The elbow motor of a robot arm comes out for service together with the wave generator on its shaft. This part carries the motor in the elbow housing and closes the grease room.

Take the housing's seat as datum, with the inward direction positive. The housing offers a 94 mm bore, a seat 113 across and six M4 threads on 104. The reducer's back lies at +12. The wave generator is 78 across; it occupies 18 to 30 ahead of the motor's flange and has to start 1 past the reducer's back.

Motor: 60 mm square, 50 mm pilot, four M5 screws on 70. Grease is pumped in at one side and out at the other, through M10×1 plugs with 14 mm heads. Motor mass 1.6 kg, peak reaction 3.8 N m. 300 a year.

All the fits are round and on one axis, so this is a turned part in 6061-T6, with spigot and motor pilot cut in one chucking.

The wave generator has to start at +13 and lies 18 ahead of the motor's flange, so the flange belongs at -5: the mount's rim is 5 thick. The rim is 112 across and takes six M4 screws. When they are out, the 94 mm bore in the housing lets the 78 mm wave generator follow the motor.

The spigot runs 11.5 into the housing and stops 0.5 short of the reducer. It has an O-ring groove, and a second groove in the outer face seals round the motor's pilot. The 50 mm bore goes right through.

The motor's screws enter threads 10.5 deep. The grease ports sit 38 either side of the axis, where the plug heads clear the motor by 1 mm.

The model, in CadQuery:

```python
"""Elbow motor mount. z = 0 carries the motor, and the spigot stands up into the housing."""

import math
import cadquery as cq

PITCH = {3: 0.5, 4: 0.7, 5: 0.8, 6: 1, 8: 1.25, 10: 1.5, 12: 1.75, 32: 1.5}
TAP_DRILL = {3: 2.5, 4: 3.3, 5: 4.2, 6: 5, 8: 6.8, 10: 8.5, 12: 10.2, 32: 30.5}
CLEARANCE = {3: 3.4, 4: 4.5, 5: 5.5, 6: 6.6, 8: 9, 10: 11}
POINT = 140  # drill point
LEAD_IN = 0.5
PILOT_PLAY = 0.04
PORT_D = 10  # grease ports for DIN 908 plugs
CORD_GROOVE = (2.8, 1.5)  # for an O-ring of 2 mm cord: width and depth of its groove in a face
SPIGOT_GROOVE = (2.65, 1.55, 2.5)  # the same round a spigot, and how far from its shoulder
MOTOR_RING = 6  # a motor's O-ring is so much wider than its pilot, at the middle of the cord


def evenly(count, start=0):
    return tuple(start + 360 * k / count for k in range(count))


def polar(radius, angle):
    return radius * math.cos(math.radians(angle)), radius * math.sin(math.radians(angle))


def spots(circle):
    _, across, angles = circle
    return [polar(across / 2, angle) for angle in angles]


# screws on a bolt circle: size, across, angles
ELBOW_MOTOR_PILOT, ELBOW_MOTOR_SCREWS = 50, (5, 70, evenly(4, 45))
ELBOW_PORT_AT = 38
MOUNT_D, MOUNT_T, MOUNT_PILOT, MOUNT_L, MOUNT_SCREWS = 112, 5, 94, 16.5, (4, 104, evenly(6, 30))  # comes out with the motor and lets its wave generator pass


def point(d):
    return d / 2 / math.tan(math.radians(POINT / 2))


def tapped(circle, depth):
    """Tapped holes up from z = 0. Threads are plain, at the major diameter."""
    size = circle[0]
    r, drill = size / 2, TAP_DRILL[size]
    reach = depth + 2.5 * PITCH[size]
    hole = (
        cq.Workplane("XZ")
        .polyline([(0, 0), (r, 0), (r, depth), (drill / 2, depth), (drill / 2, reach), (0, reach + point(drill))])
        .close()
        .revolve(360, (0, 0), (0, 1))
        .val()
    )
    return cq.Workplane("XY").pushPoints(spots(circle)).eachpoint(lambda place: hole.moved(place))


def ring_groove(pilot):
    """For the O-ring round a motor's pilot."""
    wide, deep = CORD_GROOVE
    across = pilot + MOTOR_RING
    return cq.Workplane("XY").circle((across + wide) / 2).circle((across - wide) / 2).extrude(deep)


def spigot_groove(shoulder, d):
    """For the O-ring on a spigot that stands at this height."""
    wide, deep, gap = SPIGOT_GROOVE
    return (
        cq.Workplane("XY", origin=(0, 0, shoulder + gap))
        .circle((d + 1) / 2)
        .circle((d - PILOT_PLAY) / 2 - deep)
        .extrude(wide)
    )


spigot = cq.Workplane("XY").circle((MOUNT_PILOT - PILOT_PLAY) / 2).extrude(MOUNT_L)
screw_holes = cq.Workplane("XY").pushPoints(spots(MOUNT_SCREWS)).circle(CLEARANCE[MOUNT_SCREWS[0]] / 2).extrude(MOUNT_T)
grease_ports = cq.Workplane("XY").pushPoints([(ELBOW_PORT_AT, 0), (-ELBOW_PORT_AT, 0)]).circle(PORT_D / 2).extrude(MOUNT_L)

mount = (
    cq.Workplane("XY")
    .circle(MOUNT_D / 2)
    .extrude(MOUNT_T)
    .union(spigot)
    .faces(">Z")
    .edges()
    .chamfer(LEAD_IN)
    # motor pilot
    .faces("<Z")
    .workplane(origin=(0, 0, 0))
    .hole(ELBOW_MOTOR_PILOT)
    .faces("<Z")
    .edges(cq.selectors.RadiusNthSelector(0))
    .chamfer(LEAD_IN)
    .cut(spigot_groove(MOUNT_T, MOUNT_PILOT))
    .cut(ring_groove(ELBOW_MOTOR_PILOT))
    .cut(screw_holes)
    .cut(tapped(ELBOW_MOTOR_SCREWS, 10.5))
    .cut(grease_ports)
)

result = mount
```
